Cools the main chip of a rack switch: 90 W, with its case to stay under 105 °C in room air of 40 °C. 4,000 a year.

Datum: chip centre (x, y) and the chip's top face (z); mm. Air flows along y.
- Contact face: 42 x 42, with thermal compound.
- Cover above at z17.79.
- The air duct is x±111 wide. Air that passes beside the sink is lost for cooling.
- Free length y±60.
- Six shoulder screws, 4 thick, at x-84/0/84,y±44. Their heads, 7 wide, bear at z12.7 on springs 6.2 wide. Each spring gives 13 N when 8.7 long.
- Up to 20 l/s comes from five small fans that share the duct with other parts, so keep the passages straight.

The duct is wide and low, and air that misses the fins is wasted. So the sink nearly fills it: 106 fins at 2 mm pitch make it 210.5 mm wide. The fins farthest from the chip run cooler and serve mainly to close the duct.

Fins 0.5 mm thick and 13 mm high on a 4 mm base reach z = 17, which leaves 0.8 mm under the cover. Their area is 2 x 106 x 13 x 76 mm = 0.21 m². The chip's temperature is still to be tested.

The base is 4 mm because the screws leave 12.7 mm and the springs need 8.7. Six springs press with 6 x 13 = 78 N.

It is 100 mm long. The fins stop 12 mm short of each end, which leaves bare ledges for springs and screw heads. Holes of 4.5 mm let the sink settle flat on the chip.

Aluminium 6063 conducts well. The fins are skived from the block, so there is no joint between fin and base. Skiving raises them over the full 100 mm, so their ends are then milled off to bare the ledges. The rest is sawing and drilling.

The part in FreeCAD (millimetres):

```python
"""Switch heat sink."""

import FreeCAD as App
import Part
from FreeCAD import Vector

SINK_L, SINK_BASE, SINK_LEDGE, SINK_SCREW_Y = 100, 4, 12, 44
FIN_T = 0.5
FIN_PITCH = 2
FIN_H = 13
SWITCH_FINS = 106
SWITCH_SCREW_XS = (-84, 0, 84)
SINK_HOLE = 4.5


def sink_width(fins):
    return (fins - 1) * FIN_PITCH + FIN_T


fins = SWITCH_FINS
screw_xs = SWITCH_SCREW_XS
width = sink_width(fins)

holes = [
    Part.makeCylinder(SINK_HOLE / 2, SINK_BASE, Vector(x, s * SINK_SCREW_Y, 0))
    for x in screw_xs
    for s in (-1, 1)
]
base = Part.makeBox(
    width, SINK_L, SINK_BASE, Vector(-width / 2, -SINK_L / 2, 0)
).cut(holes)

fin_rows = [
    Part.makeBox(
        FIN_T,
        SINK_L - 2 * SINK_LEDGE,
        FIN_H,
        Vector(-width / 2 + i * FIN_PITCH, -SINK_L / 2 + SINK_LEDGE, SINK_BASE),
    )
    for i in range(fins)
]

result = base.multiFuse(fin_rows).removeSplitter()
Part.show(result)
```
